An air cylinder pushes pallets off a shuttle, but it has to sit to one side. This part passes its push to the pallet.

Heights are from the floor, sideways positions from the pallet's centre line. The pallet's end is 320 mm wide and reaches from 235 to 255 mm. The cylinder's floating joint ends in an M10 x 1.25 stud, 12 mm long, at 130 mm to the side and 252 mm high. A guided block runs overhead on the centre line. Its front face reaches from 382 to 400 mm and has two M6 threads, 12 mm to each side at 391 mm.

The block's face and the stud's shoulder lie in one plane, 15 mm behind the waiting pallet. The push is 483 N over 500 mm of travel. The pallet must not turn as it goes. One per line, twelve a year.

The push comes in 130 mm off centre, so a small pad at the rod would turn the pallet. The face therefore runs from 60 mm on one side to 150 mm on the other, past the pallet's centre of mass. It is 28 mm high and begins at 238 mm, which gives 17 mm of contact on the pallet's end and 3 mm clearance below.

A 60 mm wide stem rises to the guided block, which keeps the pad square. Its foot spreads down to the face in long slopes, because the bending is greatest there: 483 N x 100 mm on a section 68 mm high and 12 mm thick gives about 30 N/mm². The push also twists the stem, which holds the pad square: 483 N x 130 mm on its section of 60 x 12 mm gives about 25 N/mm² of shear, which weighs like 43 N/mm² of tension. Both are low for 6061-T6.

The whole part is flat, so the laser cuts it from 12 mm plate. That thickness takes the full stud in a tapped hole and leaves 3 mm to the waiting pallet. Two M6 clearance holes fix the stem.

The part in CadQuery (millimetres):

```python
"""Push pad, drawn lying flat: X runs sideways from the pallet's centre line, Y is the height from the floor, and the face at z = 0 meets the pallet."""

import cadquery as cq

SIDES = (-1, 1)
CLEARANCE = {4: 4.5, 5: 5.5, 6: 6.6, 8: 9}
STRUT = 40
HALF = STRUT / 2
WAIST = 450
RUNNER = (44, 76, 30)
PUSHER_AT = (4103, 130, 252)
PAD_BLOCK_THICK = 18
PAD_THICK, PAD_HIGH, PAD_SPAN, PAD_STEM, PAD_SCREWS = 12, 28, (-60, 150), 60, 12  # its face spans the pallet's centre of mass

PAD_TOP = WAIST - HALF - RUNNER[2]
PAD_SCREW_Z, PAD_LOW, PAD_SHOULDER = PAD_TOP - PAD_BLOCK_THICK / 2, PUSHER_AT[2] - PAD_HIGH / 2, PUSHER_AT[2] + PAD_HIGH / 2
PAD_NECK = PAD_SHOULDER + 40
PAD_OUTLINE = [
    (PAD_SPAN[0], PAD_LOW), (PAD_SPAN[1], PAD_LOW), (PAD_SPAN[1], PAD_SHOULDER), (PAD_STEM / 2, PAD_NECK),
    (PAD_STEM / 2, PAD_TOP), (-PAD_STEM / 2, PAD_TOP), (-PAD_STEM / 2, PAD_NECK), (PAD_SPAN[0], PAD_SHOULDER),
]

piece = cq.Workplane("XY").polyline(PAD_OUTLINE).close().extrude(PAD_THICK)

# outer corners, then the two inner corners at the foot of the stem
piece = piece.edges("|Z").filter(lambda e: abs(e.Center().y - PAD_NECK) > 1).fillet(3)
piece = piece.edges("|Z").filter(lambda e: abs(e.Center().y - PAD_NECK) < 1).fillet(10)

# M10 fine thread for the pusher's rod, and clearance for the M6 screws
piece = (
    piece.faces(">Z").workplane(origin=(0, 0, 0))
    .pushPoints([PUSHER_AT[1:]])
    .hole(10)
    .faces(">Z").workplane(origin=(0, 0, 0))
    .pushPoints([(s * PAD_SCREWS, PAD_SCREW_Z) for s in SIDES])
    .hole(CLEARANCE[6])
)

result = piece
```
